Design the first reduction gear behind the motor. The same piece must serve two wheel drives and two brush drives in a cleaning robot, so 400,000 are needed a year.

It turns freely on a fixed steel pin of 2 mm between two boss faces 7.3 to 7.4 mm apart. Measured from the face on the motor pinion's side, that pinion's teeth cover 0 to 3.4 and the next gear's rim covers 3.7 to 6.7. Both are nylon, both are module 0.6 with 20 degree teeth, and both axes are 15.3 mm from this one. The pinion has 12 teeth with a profile shift of +0.3. The next gear has 39, with -0.3.

Each of the two steps must reduce by 3.25. The worst torque on this gear is 25 N mm, at up to 2,000 rpm. The case leaves 25.5 mm across. The drive has to run quietly, with grease only from assembly.

Two steps of 3.25 on equal centres make this a cluster: 39 teeth to take the motor's pinion and 12 to drive the next gear. Both neighbours are nylon, so I choose acetal, since unlike plastics wear less on each other. At this volume it is moulded with its teeth finished.

Twelve teeth would be undercut without a shift of about (17 - 12) / 17 = 0.29. I use +0.3 on the small gear and -0.3 on the large one, which keeps the centres at 15.3 mm. Each tooth is thinned by 0.06 mm for backlash.

The large rim is 3 mm wide and the small one 4, so the next gear's 3 mm face is fully covered despite end play. Together they are 7 mm long in the 7.3 mm space. At 25 N mm the small teeth carry 25 / 3.6 = 7 N, or about 13 MPa with a form factor of 0.3. The bore is 2.2 mm, for free running on the pin.

The part in CadQuery (millimetres):

```python
"""First gear."""

from math import acos, cos, degrees, pi, radians, sin, tan
import cadquery as cq

SIDES = (-1, 1)
PIN_FREE = 2.2
FINE = 0.6
SHIFT = 0.3
BACKLASH = 0.1
PINION_T = 12
WHEEL_T = 39
FACE = 3
CLUSTER_L = 7


def polar(r, way):
    return (r * cos(radians(way)), r * sin(radians(way)))


def teeth(module, count, shift, z0, z1):
    """An involute gear of 20 degrees, with a tooth on the x axis."""
    pressure, pitch = radians(20), module * count / 2
    base, tip, root = pitch * cos(pressure), pitch + module * (1 + shift), pitch - module * (1.25 - shift)
    half = (pi / 2 + 2 * shift * tan(pressure) - BACKLASH) / count + tan(pressure) - pressure
    foot = max(base, root + 0.05)
    flank = [(r, degrees(half - tan(acos(base / r)) + acos(base / r))) for r in (foot, 0.6 * foot + 0.4 * tip, tip)]
    heel = flank[0][1] + 0.2
    profile = cq.Workplane("XY", origin=(0, 0, z0)).moveTo(*polar(root, heel - 360 / count))
    for k in range(count):
        way = k * 360 / count
        rising, falling = ([polar(r, way + sign * a) for r, a in flank] for sign in SIDES)
        profile = (
            profile.lineTo(*polar(root, way - heel))
            .lineTo(*rising[0])
            .threePointArc(rising[1], rising[2])
            .lineTo(*falling[2])
            .threePointArc(falling[1], falling[0])
            .lineTo(*polar(root, way + heel))
        )
    return profile.close().extrude(z1 - z0)


result = (
    teeth(FINE, WHEEL_T, -SHIFT, 0, FACE)
    .union(teeth(FINE, PINION_T, SHIFT, FACE, CLUSTER_L))
    .faces("<Z")
    .workplane(origin=(0, 0, 0))
    .hole(PIN_FREE)
    .faces("<Z")
    .edges(cq.selectors.NearestToPointSelector((0, 0, 0)))
    .chamfer(0.3)
)
```
